This part joins a robot's forearm tube to the turning output of its roll gearbox. Take the output face as zero. The output is Ø190, with twelve M10 threads on Ø158, a Ø8 hole for a locating pin on Ø120 and a grease hole on Ø108, opposite the pin. Around it the fixed case stands 7 mm back, and its screw heads on Ø236 stand 11 mm back. Two O-rings in the output face keep the grease in: one of 12 mm bore round the grease hole, one of 64 mm bore round the middle. The tube's end lies at +21 mm, with a Ø130 recess 8 mm deep, sixteen M10 screws on Ø208 and a Ø8 dowel on the same circle. A cable tube with a Ø47 sealed spigot and four M5 screws on Ø62 passes through the middle. The pin and the dowel lie on one radius, and each screw circle starts half a step from it. The joint bears 3,300 N m of bending and 950 N m of torque at peak. Old grease must be drained from outside, and a calibration screw M10 sits at the rim. 120 a year.

Two bolt circles have to pass the same moment within a short length. The inner one works harder: 4 × 3,300 / (12 × 0.158) = 7 kN on the worst M10, well below its preload. C45 gives strong threads for the outer circle, and nearly every face is round, so I turn it.

The disc is Ø250 and 25 mm thick. Its back has a recess, Ø190 by 4 mm, that centres on the gearbox output. The rim stays 3 mm clear of the fixed case. In front, a 6 mm spigot leads the tube on.

The tube's flange covers the inner screws, so their heads sink 11 mm and leave 10 mm of steel beneath. The sixteen outer threads go right through. A Ø8 hole meets the gearbox's grease way and a Ø6 one leads on to a plug in the rim, so the joint stays closed when grease is changed.

The model, in CadQuery:

```python
"""Adapter ring. z = 0 is the back of its rim and z points to the tube: the gearbox's output face lies at z = 4, the tube's end at z = 25."""

import cadquery as cq

PITCH = {5: 0.8, 10: 1.5}
CLEAR = {10: 11}
COUNTERBORE = {10: 18}
PLUG_THREAD, PLUG_PITCH, PLUG_SINK = 10, 1, 3  # grease plugs, DIN 908 M10x1
DOWEL = 8
DOWEL_LENGTH = {DOWEL: 20}
LEAD_IN = 0.5

CARRIER_4 = 190
REGISTER_PLAY = 0.15
CARRIER_4_X = -335
ADAPTER_X = -331
ADAPTER_R = 125
ADAPTER_T = 25
CARRIER_4_PCD = 158
REAR_PCD = 208
TUBE_4_PCD = 62
REAR_REGISTER = 130
REGISTER_DEPTH = 6
ADAPTER_SINK = ADAPTER_X - CARRIER_4_X
TUBE_4_BORE = 47
CHAMFER = 1
CARRIER_4_DOWEL, OUTLET_4_AT, GREASE_WAY = 120, 108, 6

DOWEL_DEPTH = DOWEL_LENGTH[DOWEL] / 2 + 1
TOP = ADAPTER_T + REGISTER_DEPTH
register_r = (REAR_REGISTER - REGISTER_PLAY) / 2
carrier_r = CARRIER_4 / 2
bore_r = TUBE_4_BORE / 2

ring = (
    cq.Workplane("XZ")
    .polyline(
        [
            (ADAPTER_R - CHAMFER, 0),
            (ADAPTER_R, CHAMFER),
            (ADAPTER_R, ADAPTER_T - CHAMFER),
            (ADAPTER_R - CHAMFER, ADAPTER_T),
            (register_r, ADAPTER_T),
            (register_r, TOP),
            (bore_r + CHAMFER, TOP),
            (bore_r, TOP - CHAMFER),
            (bore_r, ADAPTER_SINK + CHAMFER),
            (bore_r + CHAMFER, ADAPTER_SINK),
            (carrier_r, ADAPTER_SINK),
            (carrier_r, CHAMFER),
            (carrier_r + CHAMFER, 0),
        ]
    )
    .close()
    .revolve(360, (0, 0, 0), (0, 1, 0))
)

rear = cq.Workplane("XY", origin=(0, 0, ADAPTER_T))
register = cq.Workplane("XY", origin=(0, 0, TOP))

# Carrier holes
ring = (
    ring.copyWorkplane(rear)
    .polarArray(CARRIER_4_PCD / 2, 15, 360, 12)
    .cboreHole(CLEAR[10], COUNTERBORE[10], 11)
)

# Tube holes
ring = ring.copyWorkplane(rear).polarArray(REAR_PCD / 2, 11.25, 360, 16).hole(10)

# Cable tube holes
ring = (
    ring.copyWorkplane(register)
    .polarArray(TUBE_4_PCD / 2, 45, 360, 4)
    .hole(5, 11)
    .copyWorkplane(register)
    .polarArray(TUBE_4_PCD / 2, 45, 360, 4)
    .hole(5 - PITCH[5], 11 + 3 * PITCH[5])
)

# Dowel holes to the tube and to the carrier
ring = (
    ring.copyWorkplane(cq.Workplane("XY", origin=(REAR_PCD / 2, 0, ADAPTER_T)))
    .cskHole(DOWEL, DOWEL + 2 * LEAD_IN, 90, DOWEL_DEPTH)
    .copyWorkplane(cq.Workplane("YX", origin=(CARRIER_4_DOWEL / 2, 0, ADAPTER_SINK)))
    .cskHole(DOWEL, DOWEL + 2 * LEAD_IN, 90, DOWEL_DEPTH)
)

# Calibration hole
near = cq.Workplane("XZ", origin=(0, -ADAPTER_R, ADAPTER_T / 2))
ring = (
    ring.copyWorkplane(near)
    .hole(10, 14)
    .copyWorkplane(near)
    .hole(10 - PITCH[10], 14 + 3 * PITCH[10])
)

# Grease port and grease ways
front = cq.Workplane("ZY", origin=(-ADAPTER_R, 0, ADAPTER_T / 2))
ring = (
    ring.copyWorkplane(front)
    .cboreHole(PLUG_THREAD, 16, PLUG_SINK, 14)
    .copyWorkplane(front)
    .hole(PLUG_THREAD - PLUG_PITCH, 14 + 3 * PLUG_PITCH)
    .copyWorkplane(front)
    .hole(GREASE_WAY, ADAPTER_R - OUTLET_4_AT / 2 + 5)
    .copyWorkplane(cq.Workplane("YX", origin=(-OUTLET_4_AT / 2, 0, ADAPTER_SINK)))
    .hole(GREASE_WAY + 2, ADAPTER_T / 2)
)

result = ring
```
